Connects a rover's steering servo to its right front wheel. The two ball centres are 94 mm apart, and that distance has to be trimmed in assembly until the wheels point straight. At each end sits a nylon ball-joint housing, whose face is 17 mm from the ball's centre and has an M4 thread 10.3 mm deep.

The stalled servo, 2 N m on a 22 mm horn, pushes or pulls with 91 N straight ahead, and with up to 190 N at full lock. The link is exposed in front of the axle, where stones can hit it, in damp, dusty tunnels. We build five a year.

With 17 mm taken at each end, 60 mm remains between the housings. With a body of that length both housings are screwed home at 94 mm, and the link can only be made longer: wheels that need it shorter can't be set straight. So the rod's body is 57.2 mm long. An M4 stud, 9.5 mm long, goes into each housing, so the piece is 76.2 mm overall. At 94 mm each housing stands two turns, 1.4 mm, off its shoulder with all of the stud's thread still engaged, and the link can be trimmed by 2.8 mm either way. Half a turn of one housing changes the length by 0.35 mm, a fine enough step. The shoulders stop the housings at the shortest setting.

Even the servo's 190 N is little: 27 MPa in the 3 mm thread reliefs, the thinnest sections. Stones are the likelier trouble, so the body is 5 mm thick rather than a bare M4 rod. The reliefs remain the weak spots: with the housings off their shoulders they lie bare, and a stone that hits the link at mid-length stresses them 1.8 times as much as the body's middle, so the link bends there first.

Stainless 303 bar needs no coating in the damp, and it turns and threads easily. Lathe work alone makes the part. The reliefs, 1.4 mm long, let each thread run out before the shoulder, so that the housings can close up flat.

The model, in build123d:

```python
"""Drag link, along z. z = 0 is the face of one housing when the link is at 94 mm, 17 mm from that end's ball centre."""

from build123d import *

X = Vector(1, 0, 0)
Z = Vector(0, 0, 1)
PIN_D = 2
BREAK, ROOT_R = 0.3, 1  # chamfer of turned ends; radius for inside corners, of which none is rounded here
DRAG_LINK = (94, 5)
ROD_END_L = 17
STUD_L = 9.5
STUD_RELIEF = (3, 1.4)
TRIM = 1.4  # two turns: each housing stands so far off its shoulder at 94 mm, so that the link can be trimmed both ways


def point(frame, at):
    return (frame * Pos(*at)).position


def heading(frame, way):
    return point(frame, way) - frame.position


def along(at, way, across=None):
    """A place whose z axis runs along way, and whose x axis along across."""
    return Location(Plane(origin=at, x_dir=across, z_dir=way))


ADD = Mode.ADD
CUT = Mode.SUBTRACT
ON_FLOOR = (Align.CENTER, Align.CENTER, Align.MIN)


def shape(corners, r=0):
    """A sketch through corners, rounded by r; a third number rounds that corner by itself."""
    turning = sum(a[0] * b[1] - a[1] * b[0] for a, b in zip(corners, [*corners[1:], corners[0]]))
    with BuildSketch() as sketch:
        Polygon(*[c[:2] for c in (corners if turning > 0 else corners[::-1])], align=None)
        for c in corners:
            if radius := (c[2] if len(c) > 2 else r):
                fillet(sketch.vertices().sort_by_distance((c[0], c[1], 0))[0], radius)
    return sketch.sketch


def peg(d, at, way, length, mode=ADD):
    with Locations(along(at, way)):
        Cylinder(d / 2, length, align=ON_FLOOR, mode=mode)


def bore(d, way, start, end, at=(0, 0, 0), mode=CUT):
    peg(d, Vector(at) + way * start, way, end - start, mode)


def cross_hole(z, d=PIN_D, way=X):
    bore(d, way, -12, 12, (0, 0, z))


def spin(corners, place=Location(), mode=ADD):
    """Revolves corners (r, z) about the z axis of place."""
    revolve(place * (Plane.XZ * shape(corners)), Axis(place.position, heading(place, Z)), mode=mode)


def outline(steps):
    """The corners (r, z) of a stepped shaft, with both ends broken."""
    z, corners = steps[0], []
    for d, end in steps[1:]:
        corners += [(d / 2, z), (d / 2, end)]
        z = end
    (r0, z0), (r1, z1) = corners[0], corners[-1]
    return [(r0 - BREAK, z0), (r0, z0 + BREAK), *corners[1:-1], (r1, z1 - BREAK), (r1 - BREAK, z1)]


def turned(steps, rounded=()):
    """rounded: the places along z where the shoulder runs out in a radius."""
    corners = outline(steps)
    corners = [(r, z, ROOT_R) if z in rounded and r == min(a for a, b in corners if b == z) else (r, z) for r, z in corners]
    spin([(0, corners[0][1]), *corners, (0, corners[-1][1])])


def rod_steps(link):
    length, (relief_d, relief) = link[0] - 2 * ROD_END_L, STUD_RELIEF
    low, high = TRIM, length - TRIM  # the body's shoulders
    return (low - STUD_L, (4, low - relief), (relief_d, low), (link[1], high), (relief_d, high + relief), (4, high + STUD_L))


steps = rod_steps(DRAG_LINK)
pins = ()
bore_d = 0

with BuildPart() as piece:
    turned(steps)
    if bore_d:
        bore(bore_d, Z, steps[0], steps[-1][1])
    for z in pins:
        cross_hole(z)

result = piece.part
```
